One small plastic cap at a time has to wait here, exactly under a vacuum punch. The cap is 12.4 x 5 x 1.6 mm, with its edges chamfered 0.3 mm, and arrives lengthwise.

Datum: the pillar's axis, with heights from the machine's deck. The pillar's top is 24 (x) by 40 mm at height 66, with two M6 screws from below, 24 mm apart along y, and a 5 mm dowel between them. Caps come from +x along a vibrating rail that ends at x = 12.8. Its way is 5.15 mm wide with its floor at 95.4, and it swings 0.5 mm each way along x, and with that 0.1 mm up and down.

The cap must stop centred on x = 0 with its underside at 95.4. The punch, 12.2 x 4.8 mm, comes down to 97, with 346 N behind it if set too deep. From x = 7.3 outwards, a strip covers the queue at 97.3. An M3 fibre sensor must see the cap. Forty a year.

The cap's place comes from one slot, 5.15 mm wide with its floor at 95.4 mm. It ends at x = -6.275, so a cap pushed against the end sits within 0.1 mm of the punch's axis. A cutter leaves round corners there, so both are relieved and the cap's square end reaches the wall.

Toward the rail the slot opens by 0.4 mm a side over its last 4 mm, so a cap from the shaking rail doesn't catch on a side edge. The floor's edge is square: the rail dips 0.1 mm below it, and the cap's 0.3 mm chamfer rides over that.

The top is at 96.9 mm. That is 0.1 mm below the cap's top, so the punch meets the cap first, and 0.4 mm below the strip.

The sensor looks through the end wall at 96.7 mm. Its M3 thread would break out of the top, so a boss rises to 100 mm there, 1.2 mm clear of the punch. The last 1 mm of wall before the slot stays at 96.9 mm, so there the thread is open at the top, and the cap stops against the wall on both sides of it.

It is milled from C45 and nickel plated. Even 346 N on the 52 mm² of the cap's underside that lie flat between the chamfers is only 6.7 MPa.

CAD program (build123d, mm):

```python
"""Cap nest."""

from collections import namedtuple
from build123d import *

PART_H = 13
PLUG_WAY = 8.9
INSERT_W, INSERT_T, INSERT_PLAY = 12.4, 5, 0.15  # the cap, and its play in the slot
CORE_BASE = 2.5
CORNER_R = 1.6
NEST_W = INSERT_W + INSERT_PLAY
NEST_T = INSERT_T + INSERT_PLAY
BED = 66
FLOOR = 84
RIM, CORE_SEAT = FLOOR + PART_H, FLOOR + PLUG_WAY
CAP_FLOOR = CORE_SEAT + CORE_BASE
PILLAR = (24, 40)
PILLAR_SCREWS = 24
DOWEL_LENGTH = 16
DOWEL_FREE = 5.02
DOWEL_TRAVEL = 2  # for a dowel in a slot; this part has none
PORT_FLARE = (0.4, 4)
NEST_BOSS, NEST_FIBRE_Z = (-7.3, 100), CAP_FLOOR + 1.3
NARROW_RAIL = 16
THREAD_PITCH = {3: 0.5, 4: 0.7, 5: 0.8, 6: 1, 8: 1.25, 10: 1.5, 12: 1.75}
UP = (0, 0, 1)
RIGHT = (1, 0, 0)
LOW = (Align.CENTER, Align.CENTER, Align.MIN)
CUT = Mode.SUBTRACT


def about(size, middle=0):
    return middle - size / 2, middle + size / 2


def grid(xs, ys, z):
    return [(x, y, z) for x in xs for y in ys]


def facing(at, z_dir, x_dir=None):
    return Plane(origin=at, z_dir=z_dir) if x_dir is None else Plane(origin=at, x_dir=x_dir, z_dir=z_dir)


def aim(at, z_dir, x_dir=None):
    return facing(at, z_dir, x_dir).location


def moved(place, point):
    return tuple((place * Pos(point)).position)


def block(x, y, z, mode=Mode.ADD):
    """A box between two x, two y and two z."""
    with Locations((min(x), min(y), min(z))):
        Box(abs(x[1] - x[0]), abs(y[1] - y[0]), abs(z[1] - z[0]), align=Align.MIN, mode=mode)


def rounds(d, points, way, length, mode=Mode.ADD):
    with Locations(*[aim(point, way) for point in points]):
        Cylinder(d / 2, length, align=LOW, mode=mode)


def outline(corners, plane=Plane.XY, radii=()):
    """A closed outline, with radii as (corner, radius)."""
    with BuildSketch(plane) as section:
        Polygon(*corners, align=None)
        for corner, radius in radii:
            fillet(section.vertices().sort_by_distance((*corners[corner], 0))[0], radius)
    return section.sketch


def profile_z(corners, z, radii=(), mode=Mode.ADD):
    extrude(outline(corners, Plane.XY.offset(z[0]), radii), z[1] - z[0], dir=UP, mode=mode)


def slots(ends, width, way, length):
    """Slots with round ends, each between two points."""
    for a, b in ends:
        a, b = Vector(a), Vector(b)
        with BuildSketch(facing((a + b) / 2, way, b - a)) as section:
            SlotCenterToCenter((b - a).length, width)
        extrude(section.sketch, length, dir=way, mode=CUT)


Hole = namedtuple("Hole", "kind d at way depth blind head pitch")
LEFT_OUT = []


def bore(kind, d, points, way, depth, blind=False, head=None, pitch=0):
    """Holes from points along a way. A blind one ends in the drill's point; under a thread the drill goes 2.5 pitches further."""
    holes = [Hole(kind, d, Vector(point), Vector(way), depth, blind, head, pitch) for point in points]
    for which, listed in LEFT_OUT:
        if which(holes[0]):
            return listed.extend(holes)
    if kind == "slot":
        return slots(map(slot_ends, points), d, way, depth)
    rounds(d, points, way, depth, CUT)
    if head:
        with Locations(*[aim(point, way) for point in points]):
            if kind == "sink":
                Cone(head[0] / 2, 0, head[0] / 2, align=LOW, mode=CUT)
            else:
                Cylinder(head[0] / 2, head[1], align=LOW, mode=CUT)
    if blind:
        core, beyond = d - pitch, 2.5 * pitch
        rounds(core, points, way, depth + beyond, CUT)
        with Locations(*[aim(hole.at + hole.way * (depth + beyond), way) for hole in holes]):
            Cone(core / 2, 0, 0.3 * core, align=LOW, mode=CUT)


def tapped(m, points, way, depth, blind=True, pitch=None):
    bore("tap", m, points, way, depth, blind, pitch=pitch or THREAD_PITCH[m])


def reamed(d, points, way, depth, blind=True):
    bore("ream", d, points, way, depth, blind)


def slot_ends(point):
    return [Vector(point) + Vector(x, 0, 0) for x in about(DOWEL_TRAVEL)]


def flared(x, way, flare, length):
    """The outline of a way along x that opens toward its +x end."""
    half = [(x[0], way / 2), (x[1] - length, way / 2), (x[1], way / 2 + flare)]
    return [*half, *[(at, -y) for at, y in reversed(half)]]


def pillar_seat(place):
    tapped(6, [moved(place, (0, y, BED)) for y in about(PILLAR_SCREWS)], UP, 11)
    reamed(DOWEL_FREE, [moved(place, (0, 0, BED))], UP, DOWEL_LENGTH / 2 + 1)


def nest(end, way, length, width, floor):
    """A slot that a part runs along to its end; the corners there are relieved, so that the part reaches it."""
    block((end - way * length, end), about(width), (floor, floor + PART_H), CUT)
    rounds(2 * CORNER_R, grid([end - way * CORNER_R], about(width), floor), UP, PART_H, CUT)


left, right = about(PILLAR[0])
with BuildPart() as part:
    block((left, right), about(PILLAR[1]), (BED, FLOOR))
    block((left, right), about(NARROW_RAIL), (FLOOR, RIM - 0.1))
    block((left, NEST_BOSS[0]), about(NARROW_RAIL), (FLOOR, NEST_BOSS[1]))
    nest(-NEST_W / 2, -1, PILLAR[0], NEST_T, CAP_FLOOR)
    profile_z(flared((0, right), NEST_T, *PORT_FLARE), (CAP_FLOOR, RIM), mode=CUT)
    pillar_seat(Pos())
    tapped(3, [(left, 0, NEST_FIBRE_Z)], RIGHT, (PILLAR[0] - NEST_W) / 2, False)  # fibre sensor

result = part.part
```
